Design the output shaft of an exoskeleton joint drive; it also carries the three planets. Datum z = 0 is the face of the driven link, with z into the drive.

From z = 0 the shaft holds a 1.5 mm spacer, a 25 × 37 × 7 bearing, another 1.5 mm spacer and a second such bearing, ending at z = 17. The link must clamp all four inner parts; the bearings may be 0.24 mm short in total. The link has M4 screws on an 8 mm radius at 0, 120 and 240°, and 4 mm dowels between them.

An encoder ring, 54 × 44 × 1.5, lies at z = 16.5 to 18. Planets start at z = 22, on 6 mm pins at a 16.2 mm radius. Three M3 screws between them, at 19.5 mm, hold the outer carrier plate. The sun's 5 × 11 × 5 bearing sits at z = 16.5 to 21.5.

Torque 29 N m, tilt 40 N m, greased. 200 a year.

Making shaft and carrier one piece removes a joint from the torque path. It is turned from 7075, with journal and flange in one chucking so that they run true; the holes follow on the mill.

The journal is 25.004 mm for a light press. It ends at z = 0.5, so even with bearings 0.24 mm short the link still meets the spacer first and clamps the inner rings against a 28.4 mm shoulder.

The dowels carry 29 / (3 × 0.008) = 1.2 kN each. Over about 6.5 mm of depth that is 46 MPa on the aluminium, which it bears easily.

The flange is 55 mm across and 4 mm thick, with a 43.96 mm step that centres the encoder ring. The planet pins sit 3.8 mm deep on a shoulder, with a 4 mm vent behind, so they can't creep through. The sun's bearing presses into a 10.99 mm seat; a relief behind it keeps the inner ring free.

The part in build123d (millimetres):

```python
"""Output hub. Output shaft and planet carrier in one. The driven link's face, the brief's z = 0, lies at z = -6.5 here."""

import math
from build123d import *

PITCH = {2.5: 0.45, 3: 0.5, 4: 0.7, 5: 0.8, 6: 1}
EDGE = 0.3  # lead-in on turned edges
LINK_T = 5
LINK_GAP = 1.5  # thickness of each spacer
BEARINGS = {71805: (25, 37, 7, 28.8), 685: (5, 11, 5, 6.9), 688: (8, 16, 5, 10.6)}  # bore, outside, width, inner ring
MAIN_BORE, MAIN_OD, MAIN_W, _ = BEARINGS[71805]
SUN_JOURNAL, SUN_BEARING_OD, SMALL_W, _ = BEARINGS[685]
BEARING_FIT = 0.008
JOURNAL_FIT = 0.004
PIN_FIT = 0.025
DOWEL_FIT = 0.02
BOND = 0.02
SNAP_Z = MAIN_W - LINK_T
MAIN_Z = (-LINK_T, SNAP_Z + LINK_GAP)
BOSS_Z = MAIN_Z[1] + MAIN_W
HUB_BOLT_R = 8
HUB_D, HUB_SHOULDER, HUB_Z, HUB_FLANGE_Z = 55, 28.4, -LINK_T - LINK_GAP, BOSS_Z + 1
HUB_END_Z = HUB_Z + 0.5  # the journal ends short of the link, by twice what its two bearings may lack in width
ENCODER_BORE = 44
ENCODER_PILOT = 0.6
MODULE = 0.6
SUN_TEETH = 12
PLANET_TEETH = 42
PLANETS, PLANET_R = 3, MODULE * (SUN_TEETH + PLANET_TEETH) / 2
GEAR_Z = 15.5
PLANET_PIN = 6
HUB_PIN_SEAT = 3.8
PIN_VENT = 4
POST_R = 19.5
SUN_BEARING_Z = 10
SUN_RELIEF = 8
RELIEF = 0.6


def polar(radius, angles, centre=0):
    return [(centre + radius * math.cos(math.radians(a)), radius * math.sin(math.radians(a))) for a in angles]


HUB_BOLTS, HUB_DOWELS = polar(HUB_BOLT_R, (0, 120, 240)), polar(HUB_BOLT_R, (60, 180, 300))
PLANET_ANGLES = [k * 360 / PLANETS for k in range(PLANETS)]
PLANET_HOLES, POST_HOLES = polar(PLANET_R, PLANET_ANGLES), polar(POST_R, [a + 60 for a in PLANET_ANGLES])


def level(z, points, up=True):
    """Places on the plane z, for holes that enter from above or from below."""
    return [Location((x, y, z), (0 if up else 180, 0, 0)) for x, y in points]


def broken(points, edge=EDGE):
    """A lathe profile of (diameter, z), anticlockwise, with a chamfer on each square outside corner."""
    out = []
    for before, here, after in zip(points[-1:] + points, points, points[1:] + points[:1]):
        a, p, b = (Vector(d / 2, z) for d, z in (before, here, after))
        u, v = (p - a).normalized(), (b - p).normalized()
        if here[0] and u.cross(v).Z > 0.99 and min((p - a).length, (b - p).length) > 2.4 * edge:
            out += [(2 * q.X, q.Y) for q in (p - u * edge, p + v * edge)]
        else:
            out.append(here)
    return out


def half_section(profile):
    with BuildSketch(Plane.XZ) as section:
        Polygon(*[(d / 2, z) for d, z in profile], align=None)
    return section.sketch


def turned(profile):
    with BuildPart() as part:
        revolve(half_section(profile), Axis.Z)
    return part.part


def drilled_depth(d, depth):
    return depth + 3 * PITCH[d]


def tapped(d, depth):
    """The room of a blind thread and of its pilot hole, down from z = 0."""
    pilot, deep = d - PITCH[d], drilled_depth(d, depth)
    return turned([(0, 0), (0, -deep), (pilot, -deep), (pilot, -depth), (d, -depth), (d, 0)])


SUN_BORE = SUN_BEARING_OD - BEARING_FIT
SUN_SEAT = [(SUN_BORE, SUN_BEARING_Z), (SUN_RELIEF, SUN_BEARING_Z), (SUN_RELIEF, SUN_BEARING_Z - RELIEF), (0, SUN_BEARING_Z - RELIEF)]
PILOT_D, PILOT_Z = ENCODER_BORE - 2 * BOND, HUB_FLANGE_Z - ENCODER_PILOT  # centres the encoder's ring
HUB_JOURNAL = MAIN_BORE + JOURNAL_FIT
HUB = broken([(0, HUB_END_Z), (HUB_JOURNAL, HUB_END_Z), (HUB_JOURNAL, BOSS_Z), (HUB_SHOULDER, BOSS_Z), (HUB_SHOULDER, PILOT_Z), (PILOT_D, PILOT_Z), (PILOT_D, HUB_FLANGE_Z), (HUB_D, HUB_FLANGE_Z),
              (HUB_D, GEAR_Z), (SUN_BORE, GEAR_Z), *SUN_SEAT])
HUB_TAP, HUB_DOWEL = 8, 7

with BuildPart() as hub:
    revolve(half_section(HUB), Axis.Z)
    with Locations(*level(GEAR_Z, PLANET_HOLES)):
        CounterBoreHole(PIN_VENT / 2, (PLANET_PIN - PIN_FIT) / 2, HUB_PIN_SEAT, GEAR_Z - PILOT_Z)
    with Locations(*level(GEAR_Z, POST_HOLES)):
        Hole(1.5, GEAR_Z - PILOT_Z)
    with Locations(*level(HUB_END_Z, HUB_BOLTS, up=False)):
        add(tapped(4, HUB_TAP), mode=Mode.SUBTRACT)
    with Locations(*level(HUB_END_Z, HUB_DOWELS, up=False)):
        Hole((4 - DOWEL_FIT) / 2, HUB_DOWEL)

result = hub.part
```
